A spiked feed drum sits on a swinging arm at the right side of a felling head. It needs a shield against standing trees and the ground. Datum: the drum's axis and the front face of the plate that carries its motor.

- The drum is 406 mm across its spikes. It occupies 15 to 195 mm ahead of the datum face.
- The motor plate is 20 mm thick, behind the datum face. Its outer edge can be cut to suit the guard.
- The side toward the stem must stay open, and so must the drum's front, where its screws are reached.
- A dent of 15 mm must not reach the spikes.
- The head may be laid on this side; it weighs 1,050 kg, or 10.3 kN.
- Bark and snow must fall out below.
- Outdoors, -30 to 50 °C; 300 a year.

A curved plate follows the drum and is much stiffer than a flat one, so I roll the guard from 12 mm S355. It has an inner radius of 203 mm over 95°, with a straight lead of about 98 mm at the top.

The curve's centre is set 37 mm outward and 15 mm down from the drum's axis. The gap to the spikes is then about 19 mm at the top and 36 mm at the outer side, more than the 15 mm dent.

The guard is 203 mm deep: 20 mm lies along the motor plate's edge for the weld, and it ends 12 mm short of the drum's front, so the screws stay in reach. The lead tapers to nothing at its upper end, which lets branches slide off.

Past the motor plate the rear edge sweeps forward, and the lower end narrows to about 60 mm, so bark drops out. Laser cutting shapes these edges, and they are brushed round. Its shape under the full 10.3 kN is to be tested.

CAD program (build123d, mm):

```python
"""Right guard.

The origin lies on the axis of the guard's curve, 37 outward and 15 down from the drum's axis, and at the motor plate's rear face,
20 behind the datum face. z points forward, to the drum's front; on the head, x points outward and 40 degrees up.
"""

from functools import cache
from math import degrees, radians, sin, tan
from build123d import *

WALL_T = 12
DECK_T = 20
EDGE_BREAK = 0.3
DRUM_FRONT_Y = -348
MOTOR_PLATE_Y = -153
GUARD_R = 203
GUARD_SWEEP = 95
GUARD_LEAD = 105


def outline(*corners):
    """A face through corners (x, y); a third number rounds the corner, or chamfers it if it is negative."""
    points, turns = [Vector(*c[:2]) for c in corners], []
    for k, (p, c) in enumerate(zip(points, corners)):
        u, v = (points[k - 1] - p).normalized(), (points[(k + 1) % len(points)] - p).normalized()
        r, half = c[2] if len(c) > 2 else 0, radians(u.get_angle(v)) / 2
        if r > 0:
            turns.append([p + u * (r / tan(half)), p + (u + v).normalized() * (r / sin(half) - r), p + v * (r / tan(half))])
        else:
            turns.append([p - u * r, p - v * r] if r else [p])
    edges = []
    for turn, after in zip(turns, turns[1:] + turns[:1]):
        if len(turn) > 1:
            edges.append(Edge.make_three_point_arc(*turn) if len(turn) == 3 else Edge.make_line(*turn))
        if (after[0] - turn[-1]).length > 1e-6:
            edges.append(Edge.make_line(turn[-1], after[0]))
    face = Face(Wire(edges))
    return face if face.normal_at().Z > 0 else -face


def section(*corners):
    """A half section (radius, z) to revolve about z."""
    return Plane.XZ * outline(*corners)


def rolled(r, t, sweep, z0, z1, lead=0):
    """Plate rolled about z from the x axis on, after a straight lead."""
    face = section((r, z0), (r + t, z0), (r + t, z1), (r, z1))
    revolve(face, Axis.Z, sweep)
    if lead:
        extrude(face, lead, dir=(0, -1, 0))


def trimmed(r, t, rows):
    """Cuts a rolled plate's edges to rows (distance along its inner face, z0, z1); a lead has negative distances."""
    wires = []
    for s, z0, z1 in rows:
        place = Rot(0, 0, degrees(s / r)) if s > 0 else Pos(0, s)
        wires.append(place * section((r - 8, z0), (r + t + 8, z0), (r + t + 8, z1), (r - 8, z1)).outer_wire())
    add(Solid.make_loft(wires), mode=Mode.INTERSECT)


def broken(cut_faces, t):
    """Breaks the edges between these cut faces and the two sides of a formed plate."""
    chamfer([edge for face in cut_faces for edge in face.edges() if edge.length > 2 * t], EDGE_BREAK)


def eased(s, *stations):
    """The value at s on a line that eases from each (s, value) to the next."""
    for (a, p), (b, q) in zip(stations, stations[1:]):
        if s < b:
            f = max(s - a, 0) / (b - a)
            return p + (q - p) * f * f * (3 - 2 * f)
    return stations[-1][1]


def steps(a, b, n=24):
    return [a + (b - a) * k / n for k in range(n + 1)]


@cache
def make_right_guard():
    length = GUARD_R * radians(GUARD_SWEEP)
    deep = MOTOR_PLATE_Y - DRUM_FRONT_Y + DECK_T - 12
    front = lambda s: eased(s, (-2 * GUARD_LEAD, -0.55 * deep), (70, deep + 1), (length - 90, deep + 1), (length + 60, deep - 75))
    with BuildPart() as guard:
        rolled(GUARD_R, WALL_T, GUARD_SWEEP, 0, deep, GUARD_LEAD)
        trimmed(GUARD_R, WALL_T, [(s, eased(s, (215, -2), (length + 10, 95)), front(s)) for s in steps(-GUARD_LEAD - 3, length + 3)])
        broken(guard.faces().sort_by(SortBy.AREA)[:-4], WALL_T)  # all but the two sides of its lead and its arc
        mirror(about=Plane.XZ, mode=Mode.REPLACE)
    return guard.part


result = make_right_guard()
```
